This cap closes the rear of a manipulator's dry forearm and carries the bracket that joins it to the elbow.

Datum: the tube's rear face, distances rearward; x away from the elbow pin, in mm.
- Tube: 85 bore, 108 outside, eight M4 threads on a 100 circle, the first at 22.5° from x, O-ring in its face.
- Inside: gears sweep a 71 circle and end at 1.25. On the axis a nut, 9.2 across corners, and a screw tail reach back to 8. A motor's brake, out to a radius of 42, ends 4 ahead of the datum.
- Bracket foot at 17: M6 screws at (−26, ±24) and (7, ±26), dowels of 4 at (−10, ±25).
- Cable entry at (28, 0): a 14 mm plug passes through; M4 screws at (28, ±16); a 17 × 1.5 O-ring seals it.
- A leak-test port is needed.
- Sea pressure 3.0 MPa; bending up to 630 N m in a snag.
- Yearly need: 40.

The cap is a thick disc, because it bears pressure and bending together. Between the recess floor and the bracket's face it is 15 mm thick. As a plate supported at 85 mm diameter it sees 1.24 × 3.0 × 42.5² / 15² = 30 MPa away from the holes.

A recess of 78 mm clears the gears. Only the nut and screw tail need more depth, so they get a 12 mm pocket, which leaves 5 mm of metal behind it. A pilot 3 mm long centres the cap in the tube, and stops 1 mm short of the brake.

In a snag the worst pair of M6 screws sees about 8 kN each. Their threads are 10.5 mm deep and blind, so they open no leak path. The cable port is 16 mm, with its O-ring groove cut round it. The test port is an M4 thread drilled through.

6061-T6 is turned from a sawn blank, then drilled and grooved, and anodised against the sea. The threads and the seats under the screws' heads are masked, so that the screws bond the cap to the zinc anode on the bracket.

CAD program (OpenSCAD, mm):

```openscad
/* Rear cap. z runs forward; the tube's rear face, the brief's datum, lies at z = 27. */

$fn = 96;
eps = 0.01;

LEAD = 0.5;  // lead-in chamfer of bores, pins and spigots
RUN = 0.05;  // running play, off the shaft
PITCH = [[4, 0.7], [6, 1]];  // ISO coarse threads
CLEAR_M4 = 4.5;
DOWEL_TIGHT = 3.98;
GROOVE_W = 2;
GROOVE_H = 1.15;
PORT_D = 16;
PORT_RING = 17;
TUBE_BORE = 85;
COLLAR_D = 108;
STEP_D = 84;
REAR_FACE = 10;
REAR_FLANGE = 20;
TUBE_REAR = 27;
COLLAR_PCD = 100;
COLLAR_SCREWS = 8;
PILOT_L = 3;
RECESS_D = 76;
REAR_FLOOR = 25;
TAIL_POCKET = [12, 15];  // diameter, z of its floor
FORE_PORT = 28;
FORE_PORT_SCREW = 16;
FORE_PLUG = [21, -28];
FOOT_SCREWS = [for (p = [[-26, 24], [7, 26]]) for (s = [-1, 1]) [p[0], s * p[1]]];
FOOT_DOWELS = [[-10, -25], [-10, 25]];

pilot = TUBE_BORE - RUN;

// Places its children at each point, on a face that looks to -z.
module on_rear(level, points) {
    for (p = points) translate([p[0], p[1], level]) children();
}

// Holes run from the face at z = 0 up into the part.
module drilled(d, depth) {
    translate([0, 0, -eps]) cylinder(d = d, h = depth + eps);
}

// A blind thread, drilled two pitches deeper.
module tapped(d, depth) {
    pitch = lookup(d, PITCH);
    drilled(d, depth);
    drilled(d - pitch, depth + 2 * pitch);
}

module face_groove(bore, width = GROOVE_W, depth = GROOVE_H) {
    rotate_extrude()
        translate([bore / 2, -eps]) square([width, depth + eps]);
}

module body() {
    step = STEP_D / 2;
    collar = COLLAR_D / 2;
    spigot = pilot / 2;
    recess = RECESS_D / 2 + 1;
    front = TUBE_REAR + PILOT_L;
    rotate_extrude($fn = 288) polygon([
        [0, REAR_FACE],
        [step - 1, REAR_FACE], [step, REAR_FACE + 1],
        [step, REAR_FLANGE],
        [collar - LEAD, REAR_FLANGE], [collar, REAR_FLANGE + LEAD],
        [collar, TUBE_REAR - 0.3], [collar - 0.3, TUBE_REAR],
        [spigot, TUBE_REAR],
        [spigot, front - LEAD], [spigot - LEAD, front],
        [recess + LEAD, front], [recess, front - LEAD],
        [recess, REAR_FLOOR],
        [TAIL_POCKET[0] / 2, REAR_FLOOR],
        [TAIL_POCKET[0] / 2, TAIL_POCKET[1]],
        [0, TAIL_POCKET[1]]
    ]);
}

difference() {
    body();

    for (k = [0 : COLLAR_SCREWS - 1])
        rotate([0, 0, (k + 0.5) * 360 / COLLAR_SCREWS])
            translate([COLLAR_PCD / 2, 0, REAR_FLANGE])
                drilled(CLEAR_M4, TUBE_REAR - REAR_FLANGE + eps);

    on_rear(REAR_FACE, FOOT_SCREWS) tapped(6, 10.5);
    on_rear(REAR_FACE, FOOT_DOWELS) drilled(DOWEL_TIGHT, 7);

    on_rear(REAR_FACE, [[FORE_PORT, 0]]) {
        drilled(PORT_D, REAR_FLOOR - REAR_FACE + eps);
        face_groove(PORT_RING);
    }
    on_rear(REAR_FACE, [[FORE_PORT, -FORE_PORT_SCREW], [FORE_PORT, FORE_PORT_SCREW]])
        tapped(4, 9);

    // leak-test port
    on_rear(REAR_FACE, [FORE_PLUG]) {
        drilled(4, 10);
        drilled(4 - lookup(4, PITCH), REAR_FLOOR - REAR_FACE + eps);
    }
}
```
